Two tines must be held on each rotor of a power harrow, and stones must be able to pass between rotors.

- Shaft: 7.99 in diameter, with a 2 mm cross hole 3 above its lower end. The case above ends 8 mm up from that end.
- Tines: round shanks of 5 mm, one each side at 14 from the shaft's axis. Each has a 2 mm cross hole 3 below its top, and bends outward from 10 below its top.
- Neighbouring rotors stand 38 apart and turn opposite ways at equal speed. When one carrier points at its neighbour, that neighbour stands square to it. Leave at least 10 mm there.
- Worst load: 94 N sideways on one tine, 52 below the shaft's lower end.
- Tines are changed in the field. Wet, gritty soil; 240 a year.

Stone clearance sets the length. The carrier is a bar 38 long and 10 wide with a 14 mm hub, so its tip, at 19, passes the next hub with 38 - 19 - 7 = 12 mm. An arm that reached past 31 would strike that hub.

I cut it by laser from 6 mm S355 plate, finish the bores and drill the cross holes, then zinc plate it with the bores masked. Six millimetres leaves 2 under the case.

The thickness also has to hold the tine upright. A push of 94 N makes 94 x 55 = 5.17 N m at mid-thickness, which presses the ends of a 5 mm hole with 6 x 5,170 / (5 x 6²) = 172 MPa. S355 takes that.

Bores are 8.02 and 5.02, so shaft and tines slide in. Three 2 mm holes at half height take cross pins, which drive out with a punch when a tine is worn.

The model, in CadQuery:

```python
"""Tine carrier."""

import cadquery as cq

SLIP = 0.02
SOLE_BEARING = (8, 19, 6)  # 698
CARRIER_T = 6
CARRIER_W = 10
CARRIER_HUB = 14
CARRIER_PIN = 2
TINE_D = 5
TINE_SEAT = 14

hub = cq.Workplane("XY").circle(CARRIER_HUB / 2).extrude(CARRIER_T)
pins = (
    cq.Workplane("XZ", origin=(0, 0, CARRIER_T / 2))
    .pushPoints([(x, 0) for x in (-TINE_SEAT, 0, TINE_SEAT)])
    .circle(CARRIER_PIN / 2)
    .extrude(CARRIER_HUB, both=True)
)

carrier = (
    cq.Workplane("XY")
    .slot2D(2 * TINE_SEAT + CARRIER_W, CARRIER_W)
    .extrude(CARRIER_T)
    .union(hub)
    .faces(">Z")
    .workplane(origin=(0, 0, 0))
    .hole(SOLE_BEARING[0] + SLIP)
    .faces(">Z")
    .workplane(origin=(0, 0, 0))
    .pushPoints([(-TINE_SEAT, 0), (TINE_SEAT, 0)])
    .hole(TINE_D + SLIP)
    .cut(pins)
)

result = carrier
```
